Carries a cargo drone's batteries and controls above its rotor tube. Datum: the tube's middle, x across, y aft, in mm.
- Batteries: 20.7 kg over x ±117, y ±150, on a foam rim that is open within x ±87, y ±139; 1.6 kN on landing.
- Strap loops at (±78, ±160), rivets 42 apart in x.
- Posts below, M4: (±100, ±124), (±92, -310), (±92, 342).
- Side-web nuts, M3: x ±121, y ±40, ±98, ±156, ±214, ±272.
- Clamp bolts, M5: x ±139.5 and ±152.5, y ±31.
- Battery sockets, 26 x 14: x -18, 18 and 54, y 200; M3 screws 13 fore and aft.
- Controller mounts, M4: (±42, -259), (±42, -191).
- Circuit-board posts, 4.2 mm: (±80, 269), (±80, 349).
- Cable ways, 20 mm: (-62, 228), (90, 236), (0, -296), (-6, 238).
- The shell leaves x ±165, narrowing to ±140 at y -340.
- Low weight matters; 100 a year.

Everything here is fixed at one level, so the deck can be a flat plate. That allows 7075-T6, which is strong but cracks in tight bends. It is 1.5 mm thick, laser cut with all its holes in one setting, then anodised.

The sides run at x ±138, outside the row of web screws. Only at the tube do ears reach ±158, to take in the clamp bolts; beyond the outer holes 2.75 mm of metal remains.

Weight comes out where nothing is fixed. Three windows of 174 x 84 lie under the batteries, with 16 mm strips between them. The batteries' foam rim bears mostly on the long edges beside the windows, which pass the load to the posts and side webs. The strips only tie these edges together: a quarter of the 1.6 kN, spread along one strip with fixed ends, would bend it with 970 MPa, about twice what 7075-T6 bears. Smaller windows lie under and beside the controls.

The three socket openings are 26.6 wide at a pitch of 36, which leaves 9.4 mm between them. The screw holes have clearance; the board posts' 4.2 mm holes are sized for pressing in. 7075-T6 is too hard for common steel posts to grip reliably, so these must be of hardened stainless steel, the kind made for hard sheet.

The model, in CadQuery:

```python
"""Upper deck. Its underside is z = 0, 35 mm above the tube's middle; x and y are the brief's."""

import cadquery as cq

SIDES = (-1, 1)
CLEAR = {2.5: 2.9, 3: 3.4, 4: 4.5, 5: 5.5, 6: 6.6, 8: 9}
STANDOFF_HOLE = 4.2
RIVET_HOLE = 4.2  # ISO 15977; a drill is run through the clamped sheets before riveting
CLAMP_X = 133
CLAMP_BOLTS = [(x, s * 31) for x in (6.5, 19.5) for s in SIDES]
DECK_T, DECK_FRONT, DECK_REAR, DECK_EAR = 1.5, -340, 358, (158, 40)
UPPER_DECK_W = (134, 138)
WEB_FIX_X = 121
WEB_FIX_Y = [s * (40 + 58 * k) for s in SIDES for k in range(5)]
TRAY_POSTS = [(s * 100, t * 124) for s in SIDES for t in SIDES]
DECK_POSTS = [(s * 92, y) for s in SIDES for y in (-310, 342)]
PACK_WINDOW = 170
STRAP_X = 78
STRAP_Y = 160
LOOP_PITCH = 42
SOCKET_X = (-18, 18, 54)
SOCKET_Y = 200
SOCKET_SIZE = (26, 14)
SOCKET_SCREW_Y = 13
PILOT_Y, PILOT_MOUNTS = -225, [(s * 42, t * 34) for s in SIDES for t in SIDES]
POWER_BOARD_Y = 309
POWER_BOARD_HOLES = [(s * 80, t * 40) for s in SIDES for t in SIDES]
GROMMETS = [(-62, 228), (90, 236), (0, -296), (-6, 238)]


def both_sides(half):
    """A closed outline from its right half."""
    return [*half, *((-x, y) for x, y in reversed(half))]


DECK_BOLTS = [(s * (CLAMP_X + x), y) for s in SIDES for x, y in CLAMP_BOLTS]
SOCKET_SCREWS = [(x, SOCKET_Y + s * SOCKET_SCREW_Y) for x in SOCKET_X for s in SIDES]
PILOT_FEET = [(x, PILOT_Y + y) for x, y in PILOT_MOUNTS]
POWER_BOARD_FEET = [(x, POWER_BOARD_Y + y) for x, y in POWER_BOARD_HOLES]
WEB_FIXES = [(s * WEB_FIX_X, y) for s in SIDES for y in WEB_FIX_Y]
PACK_LOOPS = [(s * STRAP_X, t * STRAP_Y) for s in SIDES for t in SIDES]


def loop_rivets(loops):
    return [(x + s * LOOP_PITCH / 2, y) for x, y in loops for s in SIDES]


def holes(points, d):
    return cq.Workplane("XY").pushPoints(points).circle(d / 2).extrude(DECK_T)


def windows(points, w, h, r):
    return cq.Workplane("XY").pushPoints(points).rect(w, h).extrude(DECK_T).edges("|Z").fillet(r)


def deck_plate(nose, side):
    ear_x, ear_y = DECK_EAR
    half = [
        (nose, DECK_FRONT),
        (side, DECK_FRONT + 40),
        (side, -ear_y - 20),
        (ear_x, -ear_y),
        (ear_x, ear_y),
        (side, ear_y + 20),
        (side, DECK_REAR),
    ]
    return (
        cq.Workplane("XY")
        .polyline(both_sides(half))
        .close()
        .extrude(DECK_T)
        .edges("|Z")
        .fillet(4)
        .cut(holes(DECK_BOLTS, CLEAR[5]))
        .cut(holes(TRAY_POSTS + DECK_POSTS, CLEAR[4]))
    )


def make_upper_deck():
    return (
        deck_plate(*UPPER_DECK_W)
        .cut(holes(SOCKET_SCREWS, CLEAR[3]))
        .cut(holes(PILOT_FEET, CLEAR[4]))
        .cut(holes(POWER_BOARD_FEET, STANDOFF_HOLE))
        .cut(holes(GROMMETS, 20))
        .cut(windows([(x, SOCKET_Y) for x in SOCKET_X], SOCKET_SIZE[0] + 0.6, SOCKET_SIZE[1] + 0.6, 2))
        .cut(holes(WEB_FIXES, CLEAR[3]))
        .cut(holes(loop_rivets(PACK_LOOPS), RIVET_HOLE))
        .cut(windows([(s * 55, POWER_BOARD_Y - 3) for s in SIDES], 98, 54, 12))
        .cut(windows([(s * 48, -311) for s in SIDES], 52, 34, 12))
        .cut(windows([(0, y) for y in (-100, 0, 100)], PACK_WINDOW + 4, 84, 14))
        .cut(windows([(0, PILOT_Y)], 62, 104, 14))
        .cut(windows([(s * 80, PILOT_Y - 2) for s in SIDES], 52, 104, 12))
        .cut(windows([(-74, 192)], 62, 34, 12))
        .cut(windows([(92, 192)], 30, 34, 12))
        .cut(windows([(42, 248)], 52, 30, 12))
    )


result = make_upper_deck()
```
